- Holds an electrostatic spray gun on an upright steel post. The gun works at up to 90 kV, so the collar must insulate.
- Datum: the barrel's axis, level, where the post's axis meets it.
- Barrel: plastic, 52 mm diameter, cylindrical from 77 mm behind the datum to 91 mm ahead.
- Post: its shoulder is 53 mm below the datum. Above it stands a 16 mm spigot, 24 mm long, with a 4 mm cross hole fore and aft, 13 mm above the shoulder.
- Room: a powder tube passes 56 mm above the datum, and a swivel head begins 57 mm below.
- Load: 86 N down, 64 mm ahead of the post, so 5.5 N m. The gun must not turn on the post.
- The barrel must slide out for service.
- 360 a year.

The spigot sets the size: 24 mm of it must fit between the barrel and the post's shoulder. A ring of 110 mm outside and 52 mm bore gives that depth, leaves 3 mm between spigot and barrel, and passes the powder tube with 1 mm to spare. It is turned from acetal, which insulates and machines well.

A flat is cut underneath for the shoulder, and the 16 mm socket is reamed from there. Over 24 mm, 5.5 N m presses the socket with 6 × 5,500 / (16 × 24²) = 3.6 MPa, which is little for acetal. A blind 4 mm hole from the rear takes a pin through the spigot, so the gun can't turn.

One side is slit 2 mm wide. An M6 screw, 34 mm from the axis, draws the slit together on the barrel and frees it again. The 46 mm length leaves the barrel room to be shifted fore and aft.

The model, in FreeCAD:

```python
"""Gun collar. The origin is on the barrel's axis at the collar's front face, 23 mm ahead of the brief's datum; z runs forward, y is up."""

import math
import FreeCAD as App
import Part
from FreeCAD import Vector

Y = Vector(0, 1, 0)
Z = Vector(0, 0, 1)
NY = Vector(0, -1, 0)
COARSE = {3: 0.5, 4: 0.7, 5: 0.8, 6: 1, 8: 1.25, 10: 1.5, 12: 1.75, 14: 2, 16: 2}
TAP_DRILL = {3: 2.5, 4: 3.3, 5: 4.2, 6: 5, 8: 6.8, 10: 8.5, 12: 10.2, 14: 12, 16: 14}
CLEAR = {3: 3.4, 4: 4.5, 5: 5.5, 6: 6.6, 8: 9, 10: 11, 12: 13.5}

PINCH_SINK = (11, 7)
COLLAR_D = 110
COLLAR_L = 46
COLLAR_FLAT = 53
COLLAR_SLIT = 2
BARREL_D = 52
COLLAR_SCREW_X, COLLAR_SCREW_SEAT, COLLAR_SPOT = -34, 16, 24
COLLAR_OUT = [(COLLAR_D - 4, -COLLAR_L), (COLLAR_D, 2 - COLLAR_L), (COLLAR_D, -2), (COLLAR_D - 4, 0)]
COLLAR_IN = [(BARREL_D + 2, -COLLAR_L), (BARREL_D, 1 - COLLAR_L), (BARREL_D, -1), (BARREL_D + 2, 0)]
GUN_POST_SPIGOT = (16, 24)
POST_PIN, POST_PIN_Z = (4, 40), 13  # across collar and spigot from behind, so that the gun can't turn on its post
POST_AT = Vector(0, -COLLAR_FLAT, -COLLAR_L / 2)
SCREW_AT = Vector(COLLAR_SCREW_X, -COLLAR_SCREW_SEAT, -COLLAR_L / 2)
THREAD_AT = Vector(COLLAR_SCREW_X, 0, -COLLAR_L / 2)
PIN_AT = Vector(0, POST_PIN_Z - COLLAR_FLAT, -COLLAR_L)


def boss(d, start, along, length):
    return Part.makeCylinder(d / 2, length, start, along)


def pilot_depth(d, depth):
    return depth + 3 * COARSE[d]


def blind_hole(d, start, along, depth):
    """A drilled hole with the drill's point below it."""
    point = Part.makeCone(d / 2, 0, d / 2 / math.tan(math.radians(59)), start + along * depth, along)
    return boss(d, start, along, depth).fuse(point)


def half_section(outside, inside):
    """The half section of a round piece from its (diameter, z) corners."""
    points = [Vector(d / 2, 0, z) for d, z in outside + inside[::-1]]
    return Part.Face(Part.makePolygon(points + points[:1]))


collar = half_section(COLLAR_OUT, COLLAR_IN).revolve(Vector(0, 0, 0), Z, 360)

cuts = [
    Part.makeBox(COLLAR_D, COLLAR_SLIT, COLLAR_L, Vector(-COLLAR_D, -COLLAR_SLIT / 2, -COLLAR_L)),
    boss(COLLAR_SPOT, POST_AT, NY, COLLAR_D),
    boss(PINCH_SINK[0], SCREW_AT, NY, COLLAR_D),
    boss(GUN_POST_SPIGOT[0], POST_AT, Y, 30),
    boss(CLEAR[6], SCREW_AT, Y, COLLAR_SCREW_SEAT - 1),
    boss(6, THREAD_AT, Y, 15.5),
    blind_hole(TAP_DRILL[6], THREAD_AT, Y, pilot_depth(6, 15.5)),
    blind_hole(POST_PIN[0], PIN_AT, Z, POST_PIN[1] + 1),
]
for tool in cuts:
    collar = collar.cut(tool)

result = collar.removeSplitter()
Part.show(result)
```
